- Quietens the air that leaves a floor robot's blower, just before the vents in its shell.
- Sits in the mouth of a soft rubber-like duct: opening 23.4 x 28, corner radius 4, nearly straight for the last 11 mm.
- It must stay put without help from the vents, and come with the duct as one unit when the blower is fitted.
- Air has already passed the dust filter. It is warm, and pushed by a fast fan.
- The robot must keep most of its suction, so air has to pass easily.
- 100,000 a year.

Open-cell foam lets the air through and swallows part of the fan's whine. As a flat block it can be cut from the roll with a steel-rule die, with no mould at all.

The block is 24.6 x 29.2, which is 0.6 mm larger than the duct's mouth on every side. Pressed in, it holds itself by that squeeze and leaves no gap for sound to slip past. Its corners are rounded to 4.6 mm, to match the mouth.

It is 10 mm thick. That uses nearly all of the straight 11 mm, where the duct grips it evenly, and stops short of the part that narrows towards the blower. How much pressure it costs depends on the foam's grade, and has to be tested.

CAD program (CadQuery, mm):

```python
"""Exhaust foam."""

import cadquery as cq

EXHAUST_MOUTH = (99.6, 123, 38, 66)

u0, u1, v0, v1 = EXHAUST_MOUTH
radius, grow = 4, 0.6

foam = (
    cq.Workplane("XY")
    .center((u0 + u1) / 2, (v0 + v1) / 2)
    .rect(u1 - u0 + 2 * grow, v1 - v0 + 2 * grow)
    .extrude(10)
    .edges("|Z")
    .fillet(radius + grow)
)

result = foam
```
